We need a roof for the short level stretch of a chip conveyor between its open trough and its covered incline. It keeps chips and coolant splash inside. Take the throat edge, where the open trough ends, as the datum.

The casing's two side walls are 3 mm steel with inner faces 362 mm apart. From the datum their top edges run level for 456 mm, 280 mm above the shop floor. The incline's cover comes down toward the throat at 60°. The lower edge of its roof sheet lies 342 to 344 mm from the datum, about 2 mm above the wall tops. The cover is unbolted for service and lifts away square to the incline, so nothing may hook over it. Chips pass below on a belt with cleats 30 mm high. Its face lies 114 mm above the floor as far as 147 mm from the datum, then curves up into the incline at a radius of 493 mm. Coolant is a water-based emulsion. We build 150 conveyors a year, with one of these in each.

The part only has to span two walls and meet a removable cover, so it is drawn as a flat plate with a single fold near its end: 3 mm S235, laser cut and bent once. It is as thick as the walls, which suits the weld along both sides.

It is 362 mm wide, to fit between the wall faces, and its top lies flush with their edges at 280 mm as far as the fold. That leaves 163 mm between the belt and its underside for nests of chips where the belt is level. The belt then curves up, and at the plate's far end the gap is only about 101 mm, or 71 mm over a cleat. A taller nest can catch there.

The length is the one real choice. The plate runs 352 mm from the throat edge, so it ends about 8 mm inside the lower edge of the cover's roof. Splash coming down the inside of the roof drips onto the plate. From a level top, flush with the walls, coolant could creep out through the 2 mm gap and over the wall edges to the floor. So the last 14 mm are bent down by 20°, from a line 338 mm from the throat edge. The drip, at 344 mm, lands on a slope and runs back inside. The fold lowers the plate's end by 5 mm, which takes about 4 mm from the gap to the belt there. The cover stays about 4 mm above the plate and lifts off without touching it. Welded to both walls, the plate also ties them together where the open trough ends.

CAD program (FreeCAD, mm):

```python
"""Throat plate. The throat edge lies at x = 2400, and x runs toward the incline; y = 0 is midway between the walls, z = 0 is the shop floor."""

import math
import FreeCAD as App
import Part
from FreeCAD import Vector

HALF = 184
SHEET = 3
INSIDE = HALF - SHEET
ANGLE = 60
SIN, COS = math.sin(math.radians(ANGLE)), math.cos(math.radians(ANGLE))
FOOT_X = 2888  # where the incline's underside meets the floor
THROAT_X, THROAT_Z = 2400, 280
DEPTH = 168
COVER_H = 100
FOLD_X, FOLD = THROAT_X + 338, math.radians(20)  # the end slopes down from here, so that what drips off the cover runs back inside


def slope(s, n):
    """x and z of a point of the incline."""
    return FOOT_X + s * COS - n * SIN, s * SIN + n * COS


def level(n, z):
    """The point at height z that lies n inside the incline's underside."""
    return slope((z - n * COS) / SIN, n)


def bend(r, turn):
    """The section's point that lies r from the fold's axis, turned so far from the top."""
    return Vector(FOLD_X - 2 * SHEET * math.tan(FOLD / 2) + r * math.sin(turn), -INSIDE, THROAT_Z - 2 * SHEET + r * math.cos(turn))


length = level(DEPTH + COVER_H - 10, THROAT_Z)[0] - THROAT_X
width = 2 * INSIDE

# The section, at the wall: the fold's inner radius is the sheet's thickness
top = [bend(2 * SHEET, turn) for turn in (0, FOLD / 2, FOLD)]
under = [bend(SHEET, turn) for turn in (FOLD, FOLD / 2, 0)]
tip = Vector(THROAT_X + length, -INSIDE, THROAT_Z - (THROAT_X + length - FOLD_X) * math.tan(FOLD))
low_tip = tip + under[0] - top[2]
edge, low_edge = Vector(THROAT_X, -INSIDE, THROAT_Z), Vector(THROAT_X, -INSIDE, THROAT_Z - SHEET)
section = Part.Wire([
    Part.makeLine(edge, top[0]), Part.Arc(*top).toShape(), Part.makeLine(top[2], tip), Part.makeLine(tip, low_tip),
    Part.makeLine(low_tip, under[0]), Part.Arc(*under).toShape(), Part.makeLine(under[2], low_edge), Part.makeLine(low_edge, edge),
])

piece = Part.Face(section).extrude(Vector(0, width, 0))

result = piece
Part.show(result)
```
